Sixty of these a year carry the stirrup of a powered shoe, two to a shoe, one on each side. Each is a fixed journal on which an eye of the stirrup swings. Distances in mm, outward from the face of the bracket.
- Bracket: steel, 3 thick, with an M5 thread on the pivot's axis.
- Eye: aluminium, 14 bore, from 3.2 to 7.2, countersunk at 90° to 15 across at its outer face.
- A cloth 1.5 thick with a 14.6 hole lies between bracket and eye.
- The eye swings 15° now and then and must not come off. End play is about 0.3.
- Load: up to 480 N across the axis, when the cord pulls the stirrup hard against its stop.
- Grit must stay out, and the slack stirrup should not rattle.
- The sleeve goes in from outside, after the cloth and the stirrup.

The sleeve is fitted last, from outside, so it is a plain journal with a head, held by one countersunk M5 screw through its middle. It is turned from 6061-T6 and hard anodised, so the eye does not wear into soft aluminium.

The journal is 13.85 mm, 0.15 under the bore. It is 7.5 mm long and stands on the bracket, so the screw clamps the sleeve and leaves the eye 0.3 mm of play. The head, 18 mm across and 1.5 thick, keeps the eye on.

An O-ring of 1.5 mm cord sits in a groove at 5 mm, inside the eye. The groove's floor is 11.7 mm across, which squeezes the ring by 23%. It keeps grit out and adds the friction that steadies the stirrup.

The groove takes 2 mm of the eye's 4 mm width, and the eye's countersink 0.5 mm. About 1.5 mm still bears, at 480 / (13.85 x 1.5) = 23 MPa, which is acceptable for a joint that seldom moves.

CAD program (FreeCAD, mm):

```python
"""Pivot sleeve."""

import FreeCAD as App
import Part
from FreeCAD import Vector

M5_CLEAR, M5_HEAD = 5.3, 11.2
JOURNAL_D = 13.85
JOURNAL_LENGTH = 7.5
SLEEVE_HEAD_D, SLEEVE_HEAD = 18, 1.5
SEAL_BORE = 11.7
SEAL_GROOVE = 2
SEAL_AT = 5

top = JOURNAL_LENGTH + SLEEVE_HEAD
sleeve = Part.makeCylinder(JOURNAL_D / 2, JOURNAL_LENGTH)
head = Part.makeCylinder(SLEEVE_HEAD_D / 2, SLEEVE_HEAD, Vector(0, 0, JOURNAL_LENGTH))
sleeve = sleeve.fuse(head).removeSplitter()
rims = [e for e in sleeve.Edges
        if abs(e.CenterOfMass.z) < 1e-4 or abs(e.CenterOfMass.z - top) < 1e-4]
sleeve = sleeve.makeChamfer(0.4, rims)

groove_base = Vector(0, 0, SEAL_AT - SEAL_GROOVE / 2)
groove = Part.makeCylinder(SEAL_BORE / 2 + 2, SEAL_GROOVE, groove_base)
groove = groove.cut(Part.makeCylinder(SEAL_BORE / 2, SEAL_GROOVE, groove_base))
sleeve = sleeve.cut(groove)

# 90 degree countersink: as deep as the radius grows
sink = (M5_HEAD - M5_CLEAR) / 2
sleeve = sleeve.cut(Part.makeCylinder(M5_CLEAR / 2, top + 2, Vector(0, 0, -1)))
sleeve = sleeve.cut(Part.makeCone(M5_CLEAR / 2, M5_HEAD / 2, sink, Vector(0, 0, top - sink)))

result = sleeve.removeSplitter()
Part.show(result)
```
